Job: the springy, airtight middle of a suction cup, between a beam and the cup's foot. Datum: the load's surface under the unloaded cup, z up.

- Beam's underside at z 36. Against it lies a metal flange, 22 mm across and 2 mm thick.
- A hollow screw clamps the part to that flange: shank 10 mm, head 18 mm across, with 2.5 mm between flange and head.
- The foot is a plastic ring pushed in by thumb from z 4.5: seat 22.4 mm, then a square barb of 24.6 mm at z 8.7. It must hold by itself.
- Neighbouring cups stand 48 mm away.
- It must shorten by at least 10 mm, tilt with the load, and spring back.
- It carries up to 19 N at -30 kPa and may not collapse while extended.
- 5 to 40 °C; 13,800 a year.

I choose silicone of 60 Shore A, injected between two slides. The part has to stretch off its core, about 31 mm wide inside the folds, through a 22 mm foot, some 43%, which silicone allows.

Four folds, 35 mm across, stand at 7.5 mm pitch. Each crest is 3.2 mm thick when closed, so three gaps of 4.3 mm give 12.9 mm of stroke. The flanks are 1.4 mm thick to stay supple. The roots are rings about 2 mm thick, which keep the extended cup round under vacuum. Collapse is to be tested, above all with rubber at the soft end of its hardness.

The neck is 3 mm thick, squeezed 17% in its 2.5 mm gap. A hollow of 21.6 mm in the top grips the flange. The foot's bore of 22 mm stretches on its seat, and its mouth widens to 25.2 mm, so the barb enters without rolling the rubber in.

The model, in build123d:

```python
"""Bellows."""

from math import radians, sin, tan
from build123d import *

EDGE_R = 0.5
BREAK = 0.3
CUP_H = 36
LIP_H = 4.5
COLLAR_D = 30.5
COLLAR_H = 1.8
COLLAR_BORE, COLLAR_MOUTH, COLLAR_LAND = 22, 25.2, 0.7  # the mouth is wider than the retainer's barb, which enters without rolling the collar
FOLD_D = 35
FOLD_PITCH = 7.5
FOLD_Z = [11 + k * FOLD_PITCH for k in range(4)]
FOLD_ANGLE = 30
FOLD_R, ROOT_R = 1.6, 0.6
FOLD_WALL, CREST_R, ROOT_BORE = 1.4, 0.6, 22.4
GRIP = 0.4  # rubber is stretched so much on its seat
NECK_T = 3  # squeezed 17% between the stem's head and its flange
STEM_FLANGE_D, STEM_FLANGE_T = 22, 2
NECK_D = 10


def outline(corners):
    """A face from corners (u, v) or (u, v, radius)."""
    with BuildSketch() as sketch:
        with BuildLine():
            Polyline(*[c[:2] for c in corners], close=True)
        make_face()
        for u, v, radius in (c for c in corners if len(c) > 2):
            fillet(sketch.vertices().sort_by_distance((u, v, 0))[0], radius)
    return sketch.sketch


FOLD_SLOPE = tan(radians(FOLD_ANGLE))
CREST = FOLD_D / 2 + FOLD_R / sin(radians(FOLD_ANGLE)) - FOLD_R  # where the flanks of a fold would meet
ROOT = CREST - FOLD_PITCH / 2 / FOLD_SLOPE
HOLLOW = CREST - FOLD_WALL / sin(radians(FOLD_ANGLE))  # where they would meet inside
ROOT_RISE = (HOLLOW - ROOT_BORE / 2) * FOLD_SLOPE
CATCH_Z = FOLD_Z[0] - (HOLLOW - COLLAR_BORE / 2) * FOLD_SLOPE  # where the collar's bore opens into the first fold
DISH_Z = CUP_H - STEM_FLANGE_T  # the hollow in the top grips the stem's flange
NECK_Z = DISH_Z - NECK_T
BELLOWS_OUTSIDE = [
    (COLLAR_D / 2, LIP_H, 0.5), (COLLAR_D / 2, LIP_H + COLLAR_H, 0.8),
    *[c for z in FOLD_Z for c in ((ROOT, z - FOLD_PITCH / 2, ROOT_R), (CREST, z, FOLD_R))],
    (CREST - (CUP_H - FOLD_Z[-1]) / FOLD_SLOPE, CUP_H),
]
BELLOWS_TOP = [(STEM_FLANGE_D / 2 + BREAK, CUP_H), ((STEM_FLANGE_D - GRIP) / 2, CUP_H - EDGE_R), ((STEM_FLANGE_D - GRIP) / 2, DISH_Z), ((NECK_D - GRIP) / 2, DISH_Z)]
BELLOWS_INSIDE = [
    ((NECK_D - GRIP) / 2, NECK_Z), (ROOT_BORE / 2, NECK_Z, EDGE_R),
    *[c for z in FOLD_Z[2::-1] for c in ((ROOT_BORE / 2, z + ROOT_RISE, EDGE_R), (HOLLOW, z, CREST_R), (ROOT_BORE / 2, z - ROOT_RISE, EDGE_R))][:-1],
    (COLLAR_BORE / 2, CATCH_Z), (COLLAR_BORE / 2, CATCH_Z - COLLAR_LAND), (COLLAR_MOUTH / 2, LIP_H),
]

with BuildPart() as bellows:
    with BuildSketch(Plane.XZ):
        add(outline(BELLOWS_OUTSIDE + BELLOWS_TOP + BELLOWS_INSIDE))
    revolve(axis=Axis.Z)

result = bellows.part
```
